The last wheel of a servo's gearing is also its output shaft and carries 0.52 N m at stall, plus 31 N sideways from an arm 17 mm above the wheel's underside, which is the datum. A 10-tooth pinion of module 0.6, 25° pressure angle and +0.2 shift drives it 2.6:1 at 11 mm centres, from 0 to 5 mm up, and above that a wheel of 7.5 mm radius turns on the pinion's axis. It runs in a bearing of 8 mm outside diameter at 0 to 2.5 mm and one of 6 mm bore at 8.7 to 11.7 mm, takes a potentiometer shaft (3 mm, 2.2 mm across flats) from below up to 6.3 mm without play, and ends at 16 mm in a 25-tooth, 5.9 mm spline with a 2.6 mm screw. Fixed posts, 5.3 mm or more from the axis and starting 5.4 mm up, limit its turn; 30,000 a year.

Teeth, journal, spline and stop lug are one moulding in PA6-GF30, so no joint between them can work loose.

The wheel has 26 teeth with rounded roots and 0.04 mm of backlash. Its tooth load is 0.52 N m / 7.94 mm = 65 N. The lower bearing is pressed into a 7.98 mm pocket inside the wheel and so adds no height. The upper journal is 5.99 mm and slides in its ring, which lets the bearing come off with its housing.

Between them the shaft is 6.5 mm thick, which leaves about 0.25 mm to the neighbouring wheel. The lug is 2.4 mm wide and reaches from the shaft to 7 mm radius, overlapping the posts by 1.7 mm.

Four crush ribs leave 2.17 mm for the potentiometer's 2.2 mm flats, so the angle is read without play. At the foot of the spline, 5.3 mm across the roots, torsion gives about 19 MPa.

The model, in build123d:

```python
"""Output gear. Wheel, stop lug, journal and spline in one; the potentiometer's flatted shaft enters from below.
Drawn about its own axis at its height in the servo: the wheel's underside, the datum, lies at z = 28.5."""

import math
from collections import namedtuple
from build123d import *

Stage = namedtuple("Stage", "module pressure_angle pinion wheel centres shift backlash")
PIN_CENTRES, OUTPUT_CENTRES = 9.6, 11
STAGES = [Stage(0.3, 20, 14, 50, PIN_CENTRES, 0.3, 0.045), Stage(0.35, 25, 12, 43, PIN_CENTRES, 0.2, 0.035),
          Stage(0.5, 25, 10, 28, PIN_CENTRES, 0.2, 0.045), Stage(0.6, 25, 10, 26, OUTPUT_CENTRES, 0.2, 0.04)]
FLANK_DEPTH = 1.95
WHEEL_Z = [(24.3, 25.8), (26.1, 28.1), (33.8, 36.8), (28.5, 33.5)]  # faces of each stage's wheel
POT_SHAFT_D = 3
POT_FLATS = 2.2
POT_SHAFT_L = 12.2
CRUSH, CRUSH_RIB_R, CRUSH_RIB_L = 0.03, 0.4, 1.7  # across the flats; about 20 N to push on
UPPER_BEARING, UPPER_BEARING_Z = (6, 10, 3), 37.2  # MR106: bore, outside, width
LOWER_BEARING = (5, 8, 2.5)
POCKET_PRESS, JOURNAL_PLAY = 0.02, 0.01  # on the diameter: each outer ring is pressed home in its pocket, each inner ring slides on its journal
BEARING_PLAY = 0.1  # along the shaft, between its shoulder and the upper bearing
DECK_Z = 22.6
SOCKET_TOP = DECK_Z + POT_SHAFT_L + 0.2  # in the output gear, for the potentiometer's shaft
LUG_W, LUG_R0, LUG_R1, LUG_H = 2.4, 3, 7, 2.5
SPLINE_TEETH, SPLINE_D, SPLINE_DEPTH = 25, 5.9, 0.3  # 25-tooth servo spline
SHAFT_D, SHAFT_TOP, SHAFT_PILOT = 6.5, 44.5, 2.1
HORN_ANGLE = 24.5
HORN_SCREW_D = 2.6
UP = (Align.CENTER, Align.CENTER, Align.MIN)
DOWN = (Align.CENTER, Align.CENTER, Align.MAX)


def level(z):
    return Plane.XY.offset(z)


def polar(r, degrees):
    return r * math.cos(math.radians(degrees)), r * math.sin(math.radians(degrees))


def rings(builder, z):
    """The whole circles among a piece's edges at one height, smallest first."""
    circles = builder.edges().filter_by(GeomType.CIRCLE).filter_by(lambda edge: edge.is_closed)
    return circles.filter_by_position(Axis.Z, z - 0.01, z + 0.01).sort_by(SortBy.RADIUS)


def involute(angle):
    return math.tan(angle) - angle


def wheel_shift(stage):
    """The profile shift at which a stage's wheel meshes at its centres."""
    pressure, teeth = math.radians(stage.pressure_angle), stage.pinion + stage.wheel
    working = math.acos(stage.module * teeth / 2 * math.cos(pressure) / stage.centres)
    return (involute(working) - involute(pressure)) * teeth / 2 / math.tan(pressure) - stage.shift


def tip_radius(stage, teeth, shift):
    return stage.module * (teeth / 2 + 1 + shift)


def gear_outline(stage, teeth, shift, topping=0.0):
    """Involute spur teeth with fully rounded roots; one tooth points along +x."""
    module, pressure, full = stage.module, math.radians(stage.pressure_angle), tip_radius(stage, teeth, shift)
    base, tip = module * teeth / 2 * math.cos(pressure), full - topping * module
    start = max(base, full - FLANK_DEPTH * module)
    thickness = math.pi / 2 + 2 * shift * math.tan(pressure) - stage.backlash / module / 2
    slope = lambda r: math.acos(min(base / r, 1))
    half = lambda r: math.degrees(thickness / teeth + involute(pressure) - involute(slope(r)))
    flank = [polar(r, half(r) - 180 / teeth) for r in (start + (tip + 0.02 - start) * part for part in (0, 0.15, 0.4, 0.7, 1))]
    with BuildSketch(mode=Mode.PRIVATE) as gap:
        with BuildLine():
            for side in (-1, 1):
                points = [(x, side * y) for x, y in flank]
                ThreePointArc(*points[:3])
                ThreePointArc(*points[2:])
                Line(points[-1], (tip + module, 0))
            TangentArc(flank[0], (flank[0][0], -flank[0][1]), tangent=polar(-1, half(start) - 180 / teeth - math.degrees(slope(start))))
        make_face()
    with BuildSketch(mode=Mode.PRIVATE) as outline:
        Circle(tip)
        with PolarLocations(0, teeth, 180 / teeth):
            add(gap.sketch, mode=Mode.SUBTRACT)
    return outline.sketch


def wheel_outline(number):
    stage = STAGES[number]
    return gear_outline(stage, stage.wheel, wheel_shift(stage))


def spline_outline(play=0.0):
    pitch, tip, root = 360 / SPLINE_TEETH, SPLINE_D / 2 + play, SPLINE_D / 2 - SPLINE_DEPTH + play
    tooth = [(root, -0.4), (tip, -0.1), (tip, 0.1), (root, 0.4)]
    with BuildSketch(mode=Mode.PRIVATE) as outline:
        Polygon(*[polar(r, (k + part) * pitch) for k in range(SPLINE_TEETH) for r, part in tooth], align=None)
    return outline.sketch


low, high = WHEEL_Z[3]
(journal, _, journal_l), (_, pocket, pocket_l) = UPPER_BEARING, LOWER_BEARING
shoulder, spline_z, socket_z = UPPER_BEARING_Z - BEARING_PLAY, UPPER_BEARING_Z + journal_l + 0.4, low + pocket_l + 0.3
with BuildPart() as gear:
    extrude(level(low) * wheel_outline(3), amount=high - low)
    with Locations((0, 0, high)):
        Cone(SHAFT_D / 2, SHAFT_D / 2 - 0.04, shoulder - high, align=UP)
    fillet(rings(gear, high), 0.3)
    with Locations((0, 0, shoulder)):
        Cylinder((journal - JOURNAL_PLAY) / 2, journal_l + BEARING_PLAY, align=UP)
    with Locations((0, 0, UPPER_BEARING_Z + journal_l)):
        Cone((journal - JOURNAL_PLAY) / 2, SPLINE_D / 2 + 0.01, 0.4, align=UP)
    with BuildPart(mode=Mode.PRIVATE) as spline:
        extrude(level(spline_z) * spline_outline().rotate(Axis.Z, HORN_ANGLE), amount=SHAFT_TOP - spline_z)
        with Locations((0, 0, SHAFT_TOP)):
            Cone(SPLINE_D / 2 + 3.6, SPLINE_D / 2 - 0.4, 4, align=DOWN, mode=Mode.INTERSECT)
    add(spline.part)
    with Locations((-(LUG_R0 + LUG_R1) / 2, 0, high)):
        Box(LUG_R1 - LUG_R0, LUG_W, LUG_H, align=UP)
    with BuildSketch(Plane.XZ):
        r = (pocket - POCKET_PRESS) / 2
        Polygon((0, low), (r + 0.3, low), (r, low + 0.3), (r, low + pocket_l), (r - 0.4, low + pocket_l), (r - 0.6, socket_z), (0, socket_z), align=None)
    revolve(axis=Axis.Z, mode=Mode.SUBTRACT)
    with BuildSketch(level(socket_z)):
        Circle(POT_SHAFT_D / 2 + 0.05)
        Rectangle(POT_SHAFT_D + 1, POT_FLATS + 0.1, mode=Mode.INTERSECT)
    extrude(amount=SOCKET_TOP - socket_z, mode=Mode.SUBTRACT)
    # four crush ribs grip the flats, so that the angle is read without play
    with Locations((0, 0, SOCKET_TOP - CRUSH_RIB_L)):
        with GridLocations(POT_FLATS / 2, POT_FLATS - CRUSH + 2 * CRUSH_RIB_R, 2, 2):
            Cone(CRUSH_RIB_R - 0.15, CRUSH_RIB_R, 1, align=DOWN)
            Cylinder(CRUSH_RIB_R, CRUSH_RIB_L, align=UP)
    with Locations((0, 0, SHAFT_TOP)):
        Cone(SHAFT_PILOT / 2 - 0.05, SHAFT_PILOT / 2 + 0.05, SHAFT_TOP - SOCKET_TOP, align=DOWN, mode=Mode.SUBTRACT)
        Cone(SHAFT_PILOT / 2, HORN_SCREW_D / 2 + 0.05, 0.5, align=DOWN, mode=Mode.SUBTRACT)

result = gear.part
```
